Four of these guide the robot's lifting carriage and keep it level when the load stands off centre. That makes 1,200 a year.

Datum: the carriage's underside with the lift down. From below, the carriage has a register 60 mm across and 8 mm deep, with six M8 countersunk holes on a 46 mm circle coming through from above.

The rod slides in two lined bushes of 30 mm bore. Their outer end faces lie 4 and 80 mm below the datum, and do not move. The robot's floor plate is 155 mm below.

The carriage normally rises 60 mm. The rod must also be its hard stop, 2 mm beyond each end of the stroke. A hardened washer, 40 mm across and 4 mm thick with an M10 button-head screw, its head 5.5 mm high, is available for the upper stop.

Braking with the lift raised bends each rod with 0.6 kN·m. Expect dust, and no regular greasing.

Bending comes first: 0.6 kN·m on a 29.95 mm stem is about 230 MPa. That asks for tempered 42CrMo4. The stem is ground and hard chromed, because it runs dry in lined bushes.

A flange 60 mm across and 10 mm thick carries the moment into the carriage. It sits in the register, and with six M8 threads the most loaded screw sees about 4.6 kN. Two millimetres of the flange stay below the carriage. Its underside is then 2 mm above the upper bush, which makes it the lower stop.

The bending passes into the flange just where the stem meets it. A sharp corner there would raise the 230 MPa at least threefold, to some 700 MPa, above the 650 MPa yield of tempered 42CrMo4 in bar this thick, and a crack could start. So the flange's underside has a recess round the stem, 35 mm across and 2 mm deep, with a 2 mm fillet at the stem. The peak is then about 450 MPa. The fillet stays clear of the bush at the lower stop, where the flange still seats on the outer 3.5 mm of the bush's 42 mm face.

The upper stop sets the length. The bushes span 76 mm, and the travel between stops is 64 mm, so the stem is 140 mm long. Its end is tapped M10 for the washer, which meets the lower bush after 62 mm of lift.

The rod is turned from bar, held on a centre in that same tapped end. A 1 mm chamfer leads it into the bushes.

CAD program (CadQuery, mm):

```python
"""Guide rod. z = 0 is its lower end. Its flange is bolted into a register of the carriage, and takes the moment of a load that stands off centre."""

import cadquery as cq

LEAD_IN = 0.5
STROKE = 60
OVERRUN = 2
GUIDE_BUSH_T = 2
POST_NECK = 72
ROD_D = 29.95
ROD_FLANGE = (60, 10)
ROD_PCD = 46
ROD_SCREWS = 6
ROD_L = POST_NECK + 2 * GUIDE_BUSH_T + STROKE + 2 * OVERRUN

ROD_TAP, ROD_SPIGOT = 20, ROD_FLANGE[0] - 0.04
ROD_RECESS, ROD_FILLET = (35, 2), 2  # sunk into the flange's underside, so that the fillet at the stem clears the bush at the lower stop

r, flange, top = ROD_D / 2, ROD_SPIGOT / 2, ROD_L + ROD_FLANGE[1]
recess, floor = ROD_RECESS[0] / 2, ROD_L + ROD_RECESS[1]

body = (
    cq.Workplane("XZ")
    .moveTo(0, 0)
    .lineTo(r - 1, 0)
    .lineTo(r, 1)
    .lineTo(r, floor - ROD_FILLET)
    .tangentArcPoint((r + ROD_FILLET, floor), relative=False)
    .lineTo(recess, floor)
    .lineTo(recess, ROD_L)
    .lineTo(flange, ROD_L)
    .lineTo(flange, top - LEAD_IN)
    .lineTo(flange - LEAD_IN, top)
    .lineTo(0, top)
    .close()
    .revolve(360, (0, 0, 0), (0, 1, 0))
)

tap = cq.Workplane("XY").circle(10 / 2).extrude(ROD_TAP)
screws = (
    cq.Workplane("XY", origin=(0, 0, ROD_L))
    .polarArray(ROD_PCD / 2, 0, 360, ROD_SCREWS)
    .circle(8 / 2)
    .extrude(top - ROD_L)
)

result = body.cut(tap).cut(screws)
```
